- Swings two discs in opposite directions in a robot reducer. Heights are from the plane midway between the discs.
- Roller sets, 15 mm bore and 8 mm wide, run directly on it at heights ±4, offset 0.9 mm to opposite sides.
- Tapered bearing cones, 12 mm bore and 8 mm long, with inner faces at ±9.1 and 1 mm washers behind them. The upper cone goes on over the gear end.
- Gear: underside at +27.6, on a spacer that stands on the upper cone; 4 mm thick, kept by a 12 × 1 mm circlip at +31.8. It must go on in one position only, timed to the upper offset.
- Room: from -19 to +42.
- Load: 6.1 kN at one disc with 0.75 kN at the other, and 4.5 N m from the gear. 780 r/min in grease.
- 10,000 a year.

Rollers need a hard surface and a shock-loaded shaft needs a tough core: 16MnCr5, turned from bar, case hardened and ground between centres.

The eccentrics are 15 mm across with a 0.9 mm throw. Between them a waist, 12.6 mm across and 1.1 mm wide, lets the grinding wheel run out. It is the most highly stressed section: about 31 N m / 196 mm³, or 160 MPa. The journals are 12.006 mm, a light press in the cones.

The gear end has a hobbed spline of ten teeth. It is 11.9 mm across, so the upper cone slides over it. A 9.5 mm neck below gives the hob its run-out. One spline gap, in line with the upper throw, is milled 2 mm wide. Only there can a wide tooth in the gear enter, so the gear can't go on out of time. The shaft ends at -17.1 and +34.8.

CAD program (FreeCAD, mm):

```python
"""Crankshaft. The upper eccentric and the master gap of the spline point along +X.

Z = 0 is the reducer's output face, 32.4 below the plane midway between the discs.
"""

import math
import FreeCAD as App
import Part
from FreeCAD import Vector

THROW = 0.9
MODULE = 1
EDGE = 0.3
BAND_Z0 = 24.3
BAND_Z1 = 40.5
BAND_MID = (BAND_Z0 + BAND_Z1) / 2
CONE_BORE = 12
TAPER_W = 8
JOURNAL_D = CONE_BORE + 0.006
ECCENTRIC_D = 15
WAIST_D, WAIST_W = 12.6, 1.1  # wheel run-out between the eccentrics
WASHER_T = 1
LOWER_CONE_Z = BAND_Z0 - WASHER_T
CUP_SEAT_Z = LOWER_CONE_Z - TAPER_W
CRANK_Z0, CRANK_Z1 = CUP_SEAT_Z, 67.2
NECK_D, NECK_Z0, NECK_Z1 = 9.5, 50.8, 59.2  # hob run-out
SPLINE_TEETH, SPLINE_D, SPLINE_ROOT, SPLINE_ANGLE, SPLINE_TOOTH = 10, 11.9, 9.7, 25, 2.1  # the upper cone slides over it
MASTER_GAP = 2
MASTER_R = 5.2
MASTER_Z = 59.5
CENTRE_HOLE_D, CENTRE_HOLE_ANGLE = 4.2, 60
GEAR_Z = 60
GEAR_W = 4
CLIP_Z = GEAR_Z + GEAR_W + 0.2  # end play takes up the stack under the gear
CLIP_T = 1
CLIP_GROOVE_W = 1.1
CLIP_GROOVE_D = 11.5
CLIP_GROOVE_Z = CLIP_Z + CLIP_T - CLIP_GROOVE_W  # the clip bears on the upper flank
UP = Vector(0, 0, 1)


def polar(radius, angle):
    return Vector(radius * math.cos(math.radians(angle)), radius * math.sin(math.radians(angle)), 0)


def point_length(d, angle):
    return d / 2 / math.tan(math.radians(angle / 2))


def involute_outline(teeth, root_d, tip_d, thickness, pressure_angle, phase=0.0):
    """Involute teeth, so thick on the pitch circle; phase 0 puts a tooth on +X, 0.5 a gap."""
    pitch_r = MODULE * teeth / 2
    base_r = pitch_r * math.cos(math.radians(pressure_angle))
    root_r, tip_r = root_d / 2, tip_d / 2

    def involute(r):
        pressure = math.acos(base_r / r)
        return math.tan(pressure) - pressure

    def flank(r, tooth, side):
        half = thickness / (2 * pitch_r) + involute(pitch_r) - involute(r)
        return polar(r, 360 * (tooth + phase) / teeth + side * math.degrees(half))

    def flank_edge(tooth, side):
        curve = Part.BSplineCurve()
        curve.interpolate([flank(root_r + (tip_r - root_r) * step / 4, tooth, side) for step in range(5)])
        return curve.toShape()

    edges = []
    for k in range(teeth):
        edges += [
            flank_edge(k, -1),
            Part.Arc(flank(tip_r, k, -1), flank(tip_r, k, 0), flank(tip_r, k, 1)).toShape(),
            flank_edge(k, 1),
            Part.Arc(flank(root_r, k, 1), flank(root_r, k + 0.5, 0), flank(root_r, k + 1, -1)).toShape(),
        ]
    return Part.Face(Part.Wire(edges))


outline = involute_outline(SPLINE_TEETH, SPLINE_ROOT, SPLINE_D, SPLINE_TOOTH, SPLINE_ANGLE, 0.5)
outline.translate(Vector(0, 0, NECK_Z1))
spline = outline.extrude(Vector(0, 0, CRANK_Z1 - NECK_Z1))

groove_base = Vector(0, 0, CLIP_GROOVE_Z)
groove = Part.makeCylinder(JOURNAL_D, CLIP_GROOVE_W, groove_base).cut(
    Part.makeCylinder(CLIP_GROOVE_D / 2, CLIP_GROOVE_W, groove_base))
spline = spline.cut(groove)

half_gap = MASTER_GAP / 2
slot_start = Vector(MASTER_R, -half_gap, MASTER_Z)
slot_end = Vector(MASTER_R, half_gap, MASTER_Z)
slot = Part.Wire([
    Part.Arc(slot_start, Vector(MASTER_R - half_gap, 0, MASTER_Z), slot_end).toShape(),
    Part.makePolygon([
        slot_end,
        Vector(MASTER_R + MASTER_GAP, half_gap, MASTER_Z),
        Vector(MASTER_R + MASTER_GAP, -half_gap, MASTER_Z),
        slot_start,
    ]),
])
spline = spline.cut(Part.Face(slot).extrude(Vector(0, 0, CRANK_Z1 - MASTER_Z)))

journal = Part.makeCylinder(JOURNAL_D / 2, NECK_Z0 - CRANK_Z0, Vector(0, 0, CRANK_Z0))
journal = journal.makeChamfer(EDGE, [e for e in journal.Edges if isinstance(e.Curve, Part.Circle)])
neck = Part.makeCylinder(NECK_D / 2, NECK_Z1 - NECK_Z0, Vector(0, 0, NECK_Z0))
waist = Part.makeCylinder(WAIST_D / 2, WAIST_W, Vector(0, 0, BAND_MID - WAIST_W / 2))
eccentrics = [
    Part.makeCylinder(ECCENTRIC_D / 2, (BAND_Z1 - BAND_Z0 - WAIST_W) / 2, Vector(x, 0, z))
    for x, z in ((-THROW, BAND_Z0), (THROW, BAND_MID + WAIST_W / 2))
]
crank = journal.multiFuse([waist, neck, spline] + eccentrics).removeSplitter()

# Centres for grinding
depth = point_length(CENTRE_HOLE_D, CENTRE_HOLE_ANGLE)
for z, way in ((CRANK_Z0, 1), (CRANK_Z1, -1)):
    crank = crank.cut(Part.makeCone(CENTRE_HOLE_D / 2, 0, depth, Vector(0, 0, z), UP * way))

result = crank
Part.show(result)
```
